Design the tray that holds a rail cart's battery, hung between two cross beams. Forty a year.

Datum: the middle of the bay, level with the beams' tops. The beams' faces are 600 each way along the cart, and the welded bay may be some millimetres out. M12 bolts stand 652 along and 107 to each side; they also hold the clamp bars over the cells.

There are 24 cells of 18 kg, each 212 x 140 and 335 high over the posts, in three rows of eight with 2 mm gaps. An insulating sheet lies flat on the posts and on the tray's rims, held by M5 screws 625 along and 250 to each side.

Nothing may hang lower than 350, or reach further than 350 to each side, where hoses and cables run. Spilt water must get out. The cells are lowered in from above by hand tackle.

The cells make a block 1,134 x 640. One sheet of 6 mm S235, laser cut and folded, makes a pan 1,180 x 684 outside. That leaves 10 mm to each beam, and about 16 round the cells, so they stand clear of the 8 mm bends.

The end walls rise 341 and turn out into 86 mm flanges that lie on the beams. From the floor's upper side to the rim is 335, as high as a cell, so the cover sheet lies level on posts and rims. The bolt holes are slots 26 long, which take up the bay's error.

The side walls need only stop the cells from sliding and stiffen the floor, so they are 150 high. 4.2 kN over 1.17 m gives 0.62 kN m, and the two walls alone take that at 14 MPa.

The corners stay open, which saves welding. A 20 mm drain, dressed at its rim, sits in the middle of the floor.

Hands meet the cut edges of the walls and flanges as the cells go in, and laser-cut plate would be sharp there. So the side walls' rims, the end walls' inner edges and the flanges' upper edges are ground back by 0.5 mm before the tray is painted. The side walls' upright ends and the edges toward the beams lie out of the hands' way, and are only deburred.

The part in CadQuery (millimetres):

```python
"""Battery tray. x runs along the cart; z = 0 is the floor's underside, 335 below the beams' tops."""

import cadquery as cq

RAIL_H = 134
CLEARANCE = 50  # from the rail's top to the tray's underside
SKIRT_Z = RAIL_H + CLEARANCE
CROSS_H = 330
CROSS_Z = 354
BATTERY_BAY = 600
CELL_L = 212
CELL_GAP = 2
TUB_L, TUB_W, TUB_T, TUB_R, TUB_SIDE, TUB_FLANGE = 2 * BATTERY_BAY - 20, 684, 6, 8, 150, 86
TUB_H = CROSS_Z + CROSS_H / 2 + TUB_T - SKIRT_Z
TUB_BOLT_X = (CELL_L + CELL_GAP) / 2
TUB_BOLT_Y = BATTERY_BAY + 52
TUB_SLOT = 26
SHEET_SCREWS = [(x, y) for x in (-250, 250) for y in (-625, 625)]
CLEAR = {3: 3.4, 4: 4.5, 5: 5.5, 6: 6.6, 8: 9, 10: 11, 12: 13.5, 16: 17.5}  # clearance holes
EDGE_BREAK = 0.5  # cut edges that a hand meets are ground back at 45 degrees before painting; the others are only deburred
SIDES = (-1, 1)
CORNERS = [(s, e) for s in SIDES for e in SIDES]  # left or right, near or far


def bent(section, plane, half, inside, outside, t, r):
    """A sharp section drawn out to both sides, its bends rounded with the inside radius r.

    inside, outside: the bends' corners, as distance from the middle and height."""
    bends = cq.selectors.ParallelDirSelector(plane.zDir)

    def at(corners):
        def chosen(edge):
            p = plane.toLocalCoords(edge.Center())
            return (round(abs(p.x), 3), round(p.y, 3)) in corners

        return chosen

    body = cq.Workplane(plane).polyline(section).close().extrude(half, both=True)
    body = body.edges(bends).filter(at(inside)).fillet(r)
    return body.edges(bends).filter(at(outside)).fillet(r + t)


def pan(length, width, high, side, flange, t, r, edge=0):
    """A folded pan: four walls, with an outward flange on each end wall. edge: how far the rims are broken."""
    a, b, bend = length / 2, width / 2, r + t
    right = [(a, 0), (a, high - t), (a + flange, high - t), (a + flange, high), (a - t, high), (a - t, t)]
    ends = bent(
        right + [(-x, z) for x, z in reversed(right)],
        cq.Plane.named("XZ"), b - bend, [(a, high - t), (a - t, t)], [(a - t, high), (a, 0)], t, r,
    )
    far = [(b, 0), (b, side), (b - t, side), (b - t, t)]
    sides = bent(
        far + [(-y, z) for y, z in reversed(far)],
        cq.Plane.named("YZ"), a - bend, [(b - t, t)], [(b, 0)], t, r,
    )
    if edge:
        # the flanges' cut edges, and on down the walls
        ends = ends.faces(">Z").edges().filter(lambda e: abs(e.Center().x) > a + bend).chamfer(edge)
        sides = sides.faces(">Z").edges("|X").chamfer(edge)
    return ends.union(sides)


TUB_HOLES = [(e * TUB_BOLT_Y, s * TUB_BOLT_X) for s, e in CORNERS]
SHEET_TAPS = [(y, x) for x, y in SHEET_SCREWS]

result = (
    pan(TUB_L, TUB_W, TUB_H, TUB_SIDE, TUB_FLANGE, TUB_T, TUB_R, EDGE_BREAK)
    .copyWorkplane(cq.Workplane("XY", origin=(0, 0, TUB_H)))
    .pushPoints(TUB_HOLES)
    .slot2D(TUB_SLOT, CLEAR[12])
    .cutBlind(-TUB_T)
    .copyWorkplane(cq.Workplane("XY", origin=(0, 0, TUB_H)))
    .pushPoints(SHEET_TAPS)
    .circle(5 / 2)
    .cutBlind(-TUB_T)
    .copyWorkplane(cq.Workplane("XY"))
    .circle(20 / 2)
    .cutBlind(TUB_T)  # drain
    .edges(cq.selectors.NearestToPointSelector((0, 0, 0)))
    .chamfer(EDGE_BREAK)
)
```
